Three cables cross a robot joint close beside its reducer. On each of two joints they are gripped by a rubber block between two of these plates, one below and one above.

With the origin midway between the screws, and y pointing to the reducer:
- M4 screws at x = ±21, y = 0
- cables at y = 1.5: 7 mm at x = ±9.5, 8 mm at x = 0
- rubber lips at least 1.5 mm thick lie between plate and cables
- pocket in the housing: 54 mm long, from y = −8 to the reducer's case at y = +8
- the screws squeeze the rubber from 6 to 5.2 mm

For service the plates must come off and go on with the cables in place and their ends connected. The inner plate can't be seen, so fitting it the wrong way up must do no harm. Humid workshops. Yearly need: 1,200.

The cables can't be threaded out, so a plate with closed holes is ruled out. I cut one wide notch for all three cables and leave it open toward the reducer: the plate is lifted out of the pocket along the cables and slides off sideways, and in use the reducer's case closes the pocket.

The notch is 29 mm wide and starts at y = −4, with corners of R5.5. That leaves at least 1.5 mm round the cables for the rubber lips. Behind it a web of 3.5 mm joins the two ends, and 4.25 mm remain between notch and screw holes.

So narrow a web suits steel better than aluminium. DC01 sheet of 2 mm keeps the gland shallow. The outline is 53 × 15 mm with round ends, 0.5 mm inside the pocket all round. The plate is symmetrical about its middle, so either face may lie up.

Laser-cutting, tumbling and zinc plating give smooth, rustproof edges.

CAD program (CadQuery, mm):

```python
"""Gland plate."""

import cadquery as cq

CLEARANCE = {3: 3.4, 4: 4.5, 5: 5.5, 6: 6.6, 8: 9, 10: 11}
GLAND = (53, 15)
GLAND_PLATE = 2
GLAND_SLOT = (29, 11)
GLAND_INSET = 1.5
GLAND_SCREWS = ((-21, 0), (21, 0))


def gland_notch():
    long, wide = GLAND_SLOT
    y0, y1 = GLAND_INSET - wide / 2, 2 * GLAND[1]
    return (
        cq.Workplane("XY")
        .center(0, (y0 + y1) / 2)
        .rect(long, y1 - y0)
        .extrude(GLAND_PLATE)
        .edges("|Z")
        .fillet(wide / 2)
    )


gland = (
    cq.Workplane("XY")
    .slot2D(*GLAND)
    .extrude(GLAND_PLATE)
    .faces(">Z")
    .workplane(origin=(0, 0, GLAND_PLATE))
    .pushPoints(GLAND_SCREWS)
    .hole(CLEARANCE[4])
    .cut(gland_notch())
)

result = gland
```
